Between the inner and outer windings of a 1 kVA transformer coil there must be a layer that insulates one from the other and carries the outer one.

Sizes from the coil's centre:
- Inner winding: 70.5 mm wide, 114 mm deep, corners of 12 mm radius.
- Spacers: at each end of the depth, three upright sticks, 8 x 8 mm with 2 mm edge radii, at 0 and ±21 mm. Their outer faces are 65 mm out. Cooling air must pass between them.
- Outer winding: flat wire, 2.5 x 1.6 mm, wound on top under tension, 8 mm thick. The core leg stands 50 mm out at the sides, and wrap and wedges need 5.5 mm of that.
- Both windings are 66.4 mm high in a coil 72.4 mm high.
- 2 kV for one minute, and at least 6 mm over the surface from winding to winding.
- Hottest part of the coil, up to 105 °C. 2,000 a year.

This layer has to bridge open air between sticks while wire is pulled tight over it, and it sits where the coil is hottest. Aramid paper is tough and has heat to spare, so I wind it on to a thickness of 0.5 mm. At the sides that leaves 6.25 mm for wrap and wedges, above the 5.5 mm asked.

Wound taut, it finds its own shape. It lies on the inner winding along the sides, leaves it at the 12 mm corners, runs straight to the rounded edges of the outer sticks, and crosses flat over all three. The ducts between the sticks stay open, 8 mm deep and 13 mm wide.

It runs the coil's full 72.4 mm, so it stands 3 mm past the turns at each end. From one winding to the other the surface path is 3 + 0.5 + 3 = 6.5 mm. If it stopped level with the turns, only its thickness would part them. The 2 kV remains to be tested.

CAD program (build123d, mm):

```python
"""Winding barrier."""

from math import acos, atan2, degrees
from build123d import *

CORE_W = 150
LEG = CORE_W / 6  # outer legs, yokes and the width of a window
TONGUE = 2 * LEG
WINDOW_H = 3 * LEG
STACK = 90
PRIMARY_BUILD = 9
LINER_T = 1
COIL_PLAY = 0.6  # under the upper yoke, so that the E-I joints always close
COIL_H = WINDOW_H - 2 * LINER_T - COIL_PLAY
FORMER_T = 1
BARRIER_T = 0.5
BORE = (TONGUE + 0.5, STACK + 0.5, 0.6)  # EI bobbin 150
FORMER = (BORE[0] + 2 * FORMER_T, BORE[1] + 2 * FORMER_T, BORE[2] + FORMER_T)
PRIMARY = (FORMER[0] + 2 * PRIMARY_BUILD, 114, 12)  # it bows at the free ends
STICK_W, STICK_R, STICK_PITCH = 8, 2, 21  # at each free end one stick in the middle and one at each corner
DUCT_Y = PRIMARY[1] / 2 + STICK_W
LEAD_R, LEAD_HOLE = 1.5, 4  # a lead and its way through the margin


def over_sticks(grow):
    """Wound taut, the barrier runs straight from the primary's corners to the sticks' rounded edges."""
    corner = Vector(PRIMARY[0] / 2 - PRIMARY[2], PRIMARY[1] / 2 - PRIMARY[2])
    stick = Vector(STICK_PITCH + STICK_W / 2 - STICK_R, DUCT_Y - STICK_R)
    span = stick - corner
    slant = degrees(atan2(span.Y, span.X) - acos((PRIMARY[2] - STICK_R) / span.length))
    with BuildSketch() as outline:
        with BuildLine():
            side = CenterArc(corner, PRIMARY[2] + grow, 0, slant)
            end = CenterArc(stick, STICK_R + grow, slant, 90 - slant)
            Line(side @ 1, end @ 0)
            Polyline(end @ 1, (0, DUCT_Y + grow), (0, 0), (PRIMARY[0] / 2 + grow, 0), side @ 0)
        make_face()
        mirror(about=Plane.YZ)
        mirror(about=Plane.XZ)
    return outline.sketch


inside = over_sticks(0)
outside = over_sticks(BARRIER_T)
height = COIL_H
leads = ()

with BuildPart() as layer:
    with BuildSketch():
        add(outside)
        add(inside, mode=Mode.SUBTRACT)
        for x, y, _ in leads:
            with Locations((x, y + LEAD_R - LEAD_HOLE / 2)):
                Circle(LEAD_HOLE / 2, mode=Mode.SUBTRACT)
    extrude(amount=height / 2, both=True)

result = layer.part
```
